An energy meter senses load current as a small voltage across a resistor in the neutral line. This is that resistor.

- Current: up to 16 A continuous.
- Drop at 16 A: 10 to 25 mV, for the meter chip. Heat: under 0.5 W, as the case has no vents.
- The value must hardly change between -10 and +80 °C inside the case, since it is calibrated only once.
- Board: 1.6 mm thick, with two slots in line, 8 mm between centres. Each slot is 3.7 x 1.8 mm with round ends, long way along that line.
- It is soldered in one pass with other parts and must stand upright without a fixture.
- 100,000 are needed a year.

The reading may not drift with heat, which calls for manganin. Its resistance barely moves with temperature, while that of copper or brass would. The piece is blanked from strip 1.5 mm thick and left bare, because plating would add a parallel path and change the value.

It is an arch on two pins. The bridge is 3 mm wide, so its section is 4.5 mm². With a current path of about 9 mm, 0.44 x 9 / 4.5 gives 0.9 milliohm. At 16 A that is 14 mV and 0.23 W, both inside the limits.

The pins are 3 mm wide and 8 mm apart. Their corners bite about 0.05 mm into the slots' round ends and hold the arch square for soldering. Shoulders of 0.7 mm outside the pins set its height, with the bridge 0.7 mm above the board. The pins stand 1.2 mm out behind for the solder fillet. Free corners have a radius of 0.6 mm.

The model, in build123d:

```python
"""Shunt."""

from build123d import *

TONGUE_T = 1.5
TONGUE_R = 0.6
PIN_W = 3
PIN_OUT = 1.2
SHOULDER = 0.7
MAIN_T = 1.6
SHUNT_SPAN = 8
SHUNT_W = 3
SHUNT_RISE = 0.7


def shunt_outline():
    """An arch on two pins; y = 0 is the main board's face."""
    inner, outer, toe = (SHUNT_SPAN - PIN_W) / 2, (SHUNT_SPAN + PIN_W) / 2, -MAIN_T - PIN_OUT
    half = [(inner, SHUNT_RISE, TONGUE_R), (inner, toe, TONGUE_R), (outer, toe, TONGUE_R), (outer, 0, 0),
            (outer + SHOULDER, 0, 0), (outer + SHOULDER, SHUNT_RISE + SHUNT_W, TONGUE_R)]
    return half + [(-x, y, radius) for x, y, radius in reversed(half)]


corners = shunt_outline()

with BuildPart() as piece:
    with BuildSketch() as flat:
        Polygon(*[c[:2] for c in corners], align=None)
        for x, y, radius in corners:
            if radius:
                fillet(flat.vertices().sort_by_distance((x, y, 0))[0], radius)
    extrude(amount=TONGUE_T / 2, both=True)

result = piece.part
```
